- Adjustable pole under one string of a guitar pickup: leads magnetic flux from a bar magnet up through a coil.
- Datum: top of the baseplate, z = 0, on the screw's axis.
- Baseplate: quarter-hard nickel silver, tapped M3 x 0.5 from z = -1.8 to 0; it also grounds the screw.
- Magnet: z = 0 to 3.2, its face 1.55 mm from the axis.
- Nylon bobbin: pocket from z = 3.2 to 14.2, 3.32 mm wide at z = 8.7 and opening 0.6 degrees a side both ways. Its side walls can spring.
- Cover: top face at z = 14.7, hole 4.1 mm.
- Turned from above with a 0.5 x 3 mm screwdriver, at up to 0.4 N m. Travel at least 1.5 mm up and down from about flush, with full thread in the baseplate; the setting must hold.
- Room below: to z = -10.
- Touched by sweaty hands.
- 36,000 a year.

Flux calls for soft, low-carbon steel, and 36,000 a year for cold heading with a rolled thread: C10C, then 5 µm of nickel against sweat.

The screw is 19 mm long and stands 0.1 mm below the cover's face. Its thread is 6.5 mm long. After 2.1 mm down, the plain 3 mm shank lands on the tapped hole and stops it. It can rise 2.3 mm with full thread in the plate.

At that stop 0.4 N m gives about 0.4 / (0.2 x 0.003) = 670 N. On the 2.16 mm2 ring where the shank lands, that is about 310 MPa. Quarter-hard nickel silver yields at about as much, so full torque at the stop can bruise the mouth of the plate's thread: turn no further once the screw lands.

The head is 3.4 mm across, 0.08 mm more than the pocket, so the walls grip it and hold the setting. It is 8 mm tall: long enough to stay gripped when raised, and still above the magnet when fully down, where a 3.4 mm head would foul it.

The slot is 0.6 mm wide and 1.5 mm deep.

CAD program (CadQuery, mm):

```python
"""Pole screw. Slotted screw with a tall plain head, tip on z = 0."""

import math
import cadquery as cq

HEAD_D = 3.4
HEAD_DOME = 0.3
SLOT_W = 0.6
THREAD_D = 3
SCREW_L, HEAD_H, NECK_H, SLOT_H, POINT = 19, 8, 0.4, 1.5, 0.3

r, head_r, neck = THREAD_D / 2, HEAD_D / 2, SCREW_L - HEAD_H
dome_r = (head_r**2 + HEAD_DOME**2) / (2 * HEAD_DOME)
dome_mid = (head_r / 2, SCREW_L - dome_r + math.sqrt(dome_r**2 - (head_r / 2) ** 2))

screw = (
    cq.Workplane("XZ")
    .polyline(
        [
            (0, 0),
            (r - POINT, 0),
            (r, POINT),
            (r, neck - NECK_H),
            (head_r, neck),
            (head_r, SCREW_L - HEAD_DOME),
        ]
    )
    .threePointArc(dome_mid, (0, SCREW_L))
    .close()
    .revolve(360, (0, 0, 0), (0, 1, 0))
)
slot = (
    cq.Workplane("XY")
    .workplane(offset=SCREW_L)
    .rect(2 * HEAD_D, SLOT_W)
    .extrude(-SLOT_H)
)

result = screw.cut(slot)
```
